In a laboratory shaker this block heats a 96-well plate from below, at 25 to 100 °C, and holds it against 6.5 N of sideways pull and 100 N pressed down; without a plate it must warm from 25 to 37 °C within 6 minutes. It rests on four bosses of a plastic tray at (±45, ±27) from its centre, and above their tops the round well bottoms, of 4.25 mm radius at 9 mm pitch in 12 x 8, have their tips at 4.5 mm and turn square at 8.75 mm, inside a plate skirt that may be as small as 111 x 75 mm. Underneath, it closes a 101 x 65 mm pocket on a sponge gasket and takes a 99 x 63 mm, 27 W heater foil and a sensor 2.4 mm thick and 6 mm long at (9, 9); output is 1,000 a year, and spills are wiped off with 70% ethanol.

Heat should enter the wells directly, so each one gets its own round seat. The seats have a 4.3 mm radius, 0.05 mm more than the wells, and are 3.5 mm deep. That also lets them take the sideways pull.

Aluminium 6061 spreads the foil's heat evenly. The block weighs 0.14 kg, so 12 K takes 0.14 x 900 x 12 = 1,500 J, or about one minute at 27 W before losses.

It is 8 mm high, which leaves 0.75 mm under the square part of the wells and 4.5 mm of metal below the seats. At 109 x 73 mm it clears the smallest skirt by 1 mm all round and laps the pocket by 4 mm for the gasket.

Four M3 threads for screws from below and the 2.5 mm sensor hole are blind, so no spill gets through. Each stands midway between four seats, where the metal is thickest.

Seats are milled in one set-up to keep their pitch. The block is then anodised black.

The model, in CadQuery:

```python
"""Block. 96 round seats to ANSI/SLAS 4, for the U bottoms of a square-well plate.

Heights are above the bench that the shaker stands on; the tops of the tray's bosses are at z = 77.
"""

import cadquery as cq

PITCH, COLUMNS, ROWS = 9, 12, 8
BOTTOM_Z = 2.5
PLATE_Z = 79
BLOCK, BLOCK_R, BLOCK_Z, BLOCK_TOP = (109, 73), 2, 77, 85  # 1 mm clear all round in the least SBS skirt, 111 x 75
SEAT_R = 4.3
BLOCK_BOSSES = [(x, y) for y in (-3 * PITCH, 3 * PITCH) for x in (-5 * PITCH, 5 * PITCH)]
BLOCK_TAP = (5.4, 6.2)
SENSOR_AT = (PITCH, PITCH)
SEAT_TIP = PLATE_Z + BOTTOM_Z


def turned(outline):
    """A round piece from its (diameter, z) corners."""
    return (
        cq.Workplane("XZ")
        .polyline([(d / 2, z) for d, z in outline])
        .close()
        .revolve(360, (0, 0, 0), (0, 1, 0))
    )


def blind_m3(tapped, drilled):
    return turned([(0, 0), (3, 0), (3, tapped), (2.5, tapped), (2.5, drilled), (0, drilled + 0.75)])


block = (
    cq.Workplane("XY", origin=(0, 0, BLOCK_Z))
    .rect(*BLOCK)
    .extrude(BLOCK_TOP - BLOCK_Z)
    .edges("|Z")
    .fillet(BLOCK_R)
)

seats = (
    cq.Workplane("XY", origin=(0, 0, SEAT_TIP + SEAT_R))
    .rarray(PITCH, PITCH, COLUMNS, ROWS)
    .sphere(SEAT_R, combine=False)
)
block = block.cut(seats)

sensor = turned([(0, 0), (2.5, 0), (2.5, BLOCK_TAP[1]), (0, BLOCK_TAP[1] + 0.75)])
block = block.cut(sensor.translate((*SENSOR_AT, BLOCK_Z)))

for x, y in BLOCK_BOSSES:
    block = block.cut(blind_m3(*BLOCK_TAP).translate((x, y, BLOCK_Z)))

result = block
```
